A motor shaft plugs into a slit steel hub, and this part squeezes the hub onto it. The hub's neck is 21.98 outside, 19 inside and 13 long, measured from a shoulder. The largest motor shaft is 19 mm.

The joint must pass 9.5 N m in both directions without slipping. It turns at up to 3,000 rpm, so it should be balanced with its hardware fitted.

It sits in a round chamber of 56 mm bore. The only way in, once the motor is on, is a 12 mm hole through the chamber's wall. The hole's axis is square to the shaft, 6.5 from the hub's shoulder and 14.5 to one side of the shaft's axis. One hand tool through that hole must tighten and release the joint. Indoor air, some dust. Plan for 4,000 a year.

One M5 cap screw on the access hole's line does the clamping. The collar is a C45 ring, 22 bore, 45 outside and 13 wide, turned and blackened. It clears the chamber by 5.5 mm all round.

A 1.5 mm slit opens one side and runs 5 mm into the other, leaving a 6.5 mm hinge. The screw sits 33.75 from the hinge and the hub 19.25, so about 8.3 kN of screw force becomes 14.6 kN on the hub. Friction then holds 2 x 0.12 x 14,600 x 0.0095 = 33 N m, less what bending takes.

The screw's seat lies 7.5 above the slit's middle, so the head stays inside the 45 mm circle. The lower half is tapped, with nearly 12 mm of thread engaged.

Slit and counterbore leave the screw side light. Two 6.5 mm holes at radius 17, at 155 and 250 degrees from the slit, take the same moment off the other side.

CAD program (OpenSCAD, mm):

```openscad
// Clamp collar.

$fn = 192;

LEAD = 0.5;
CLEARANCE = 5.5;
GEARBOX_SCREW = 5;
GEARBOX_COUNTERBORE = 9;
HUB_NECK_D = 22;
ACCESS_X = 14.5;
COLLAR_D = 45;
COLLAR_W = 13;
COLLAR_SEAT = 7.5;
COLLAR_RELIEF = 5;
// two holes in the collar balance its slit and its screw's counterbore
BALANCE_D = 6.5;
BALANCE_R = 17;
BALANCE_ANGLES = [155, 250];
SLIT_W = 1.5;
eps = 0.01;

// A turned ring with bevelled edges.
module ring(bore, outer, length, inner_edge, outer_edge) {
    rotate_extrude()
        polygon([
            [bore / 2 + inner_edge, 0],
            [outer / 2 - outer_edge, 0],
            [outer / 2, outer_edge],
            [outer / 2, length - outer_edge],
            [outer / 2 - outer_edge, length],
            [bore / 2 + inner_edge, length],
            [bore / 2, length - inner_edge],
            [bore / 2, inner_edge]
        ]);
}

// The clamp screw's hole along y: thread below the slit, clearance and counterbore above it.
module screw_hole() {
    rotate([-90, 0, 0]) {
        cylinder(d = GEARBOX_SCREW, h = COLLAR_D + 2 * eps, center = true);
        cylinder(d = CLEARANCE, h = COLLAR_D / 2);
        translate([0, 0, COLLAR_SEAT])
            cylinder(d = GEARBOX_COUNTERBORE, h = COLLAR_D / 2 - COLLAR_SEAT);
    }
}

difference() {
    ring(HUB_NECK_D, COLLAR_D, COLLAR_W, LEAD, LEAD);

    translate([-HUB_NECK_D / 2 - COLLAR_RELIEF, -SLIT_W / 2, -eps])
        cube([COLLAR_D, SLIT_W, COLLAR_W + 2 * eps]);

    translate([ACCESS_X, 0, COLLAR_W / 2])
        screw_hole();

    for (angle = BALANCE_ANGLES)
        rotate([0, 0, angle])
            translate([BALANCE_R, 0, -eps])
                cylinder(d = BALANCE_D, h = COLLAR_W + 2 * eps);
}
```
